This shaft carries the rotor of a quadcopter's propeller motor. Heights are from the motor's mounting face.

Two 696 bearings (6 mm bore, inner rings 8.9 mm outside) sit at 3.5 to 8.5 and 22.5 to 27.5 mm, with a loose spacer between their inner rings. From below, a retainer with an M3 screw must clamp rings and spacer up against the shaft, and must bear on the lower ring, never on the shaft's end. The rotor has to come out by hand.

A bell with a 6.00 mm bore, 30 to 36 mm up, is fixed on the shaft for good. On it sit a 12 mm thick propeller hub of 6.05 mm bore, a 1.6 mm washer and an M6 lock nut, up to 8 mm high.

Lift reaches 54 N and speed 10,000 rpm. We use 4,000 a year, in dust.

Everything stacks against one collar, 8.5 mm across, from 27.5 to 30 mm. The upper inner ring bears on its underside and the bell on its top.

Below it the journal is 5.99 mm, so the bearings slide off by hand. Above it the seat is 6.03 mm, a 0.03 mm press in the bell. Sizes that close call for grinding, so the shaft is turned, hardened and ground from 420 stainless steel. A relief 0.9 mm wide on each side of the collar gives the wheel room to run out and lets both neighbours sit flat.

The lower end stops at 4 mm, 0.5 mm inside the bearing, so the retainer can only bear on the ring. Its M3 thread is 8 mm deep. The lift adds at most 54 / 5.0 = 11 MPa to that screw's tightening stress. The top reaches 62 mm, at least 4.4 mm beyond the lock nut.

CAD program (CadQuery, mm):

```python
"""Shaft."""

import cadquery as cq

MOTOR_H = 36
BEARING_BORE = 6
JOURNAL_D = BEARING_BORE - 0.01
LOWER_BEARING_Z, TUBE_H = 3.5, 27.5
SHAFT_END_Z = LOWER_BEARING_Z + 0.5  # short of the retainer, which must bear on the ring
BELL_HUB_Z = 30
SHAFT_D = 6
SHAFT_SEAT_D = 6.03
COLLAR_D = 8.5
SHAFT_TOP = 62
RELIEF_W, RELIEF_D = 0.9, 5.6
END_THREAD, END_DRILL = 8, 10
BREAK = 0.3  # lead-in chamfers

r, journal, seat, collar, relief = SHAFT_D / 2, JOURNAL_D / 2, SHAFT_SEAT_D / 2, COLLAR_D / 2, RELIEF_D / 2
shaft = (
    cq.Workplane("XZ")
    .polyline([(0, SHAFT_END_Z), (journal - BREAK, SHAFT_END_Z), (journal, SHAFT_END_Z + BREAK),
               (journal, TUBE_H - RELIEF_W), (relief, TUBE_H - RELIEF_W), (relief, TUBE_H), (collar, TUBE_H),
               (collar, BELL_HUB_Z), (relief, BELL_HUB_Z), (relief, BELL_HUB_Z + RELIEF_W), (seat, BELL_HUB_Z + RELIEF_W),
               (seat, MOTOR_H - BREAK), (r, MOTOR_H), (r, SHAFT_TOP - 0.7), (r - 0.7, SHAFT_TOP), (0, SHAFT_TOP)])
    .close()
    .revolve(360, (0, 0, 0), (0, 1, 0))
)
end = cq.Workplane("XY", origin=(0, 0, SHAFT_END_Z))
shaft = shaft.cut(end.circle(3 / 2).extrude(END_THREAD))
shaft = shaft.cut(end.circle(2.5 / 2).extrude(END_DRILL))

result = shaft
```
